Dust must stay out of a small actuator, and grease in, where its rod leaves the nose. The rod is 6.8 mm across flats, with its corners rounded to 8.6 mm diameter. It slides 50 mm at up to 300 mm/s and does not turn. The room for the seal is a round pocket 11 mm across and 1.4 mm long, between a bronze bush behind and a fixed lip in front, which has a 9.1 mm hole. Drag comes straight off the motor's force, so it should be light. The nose can approach 100 °C under long load. Dealers replace the seal in service. 200 a year go into new units.

A moulded lip seal for this odd rod would need its own tool, which 200 a year doesn't repay. I cut a flat washer by laser from 1 mm NBR sheet instead. NBR stands the grease. It is near its limit at 100 °C, which is acceptable in a part made to be replaced.

The hole follows the rod's own shape, 0.25 mm smaller on every side: 6.3 mm across flats and 8.1 mm across the rounded corners. A round hole would leak at the flats or drag at the corners. The outside is 11 mm, filling the pocket, so the washer is centred and has 2.35 mm of rubber beside each flat. The pocket is 0.4 mm longer than the sheet is thick, and the squeezed rubber spreads into that.

CAD program (CadQuery, mm):

```python
"""Wiper S."""

import cadquery as cq

# Nose
wiper_d = 11
wiper_grip = 0.25  # the rod squeezes it by 11 to 17%
# Rod
rod_d = 8.6

WIPER_T = 1
SQUARE = 6.8

hole = (
    cq.Workplane("XY")
    .rect(SQUARE - 2 * wiper_grip, SQUARE - 2 * wiper_grip)
    .extrude(WIPER_T)
    .intersect(cq.Workplane("XY").circle(rod_d / 2 - wiper_grip).extrude(WIPER_T))
)

wiper = cq.Workplane("XY").circle(wiper_d / 2).extrude(WIPER_T).cut(hole)

result = wiper
```
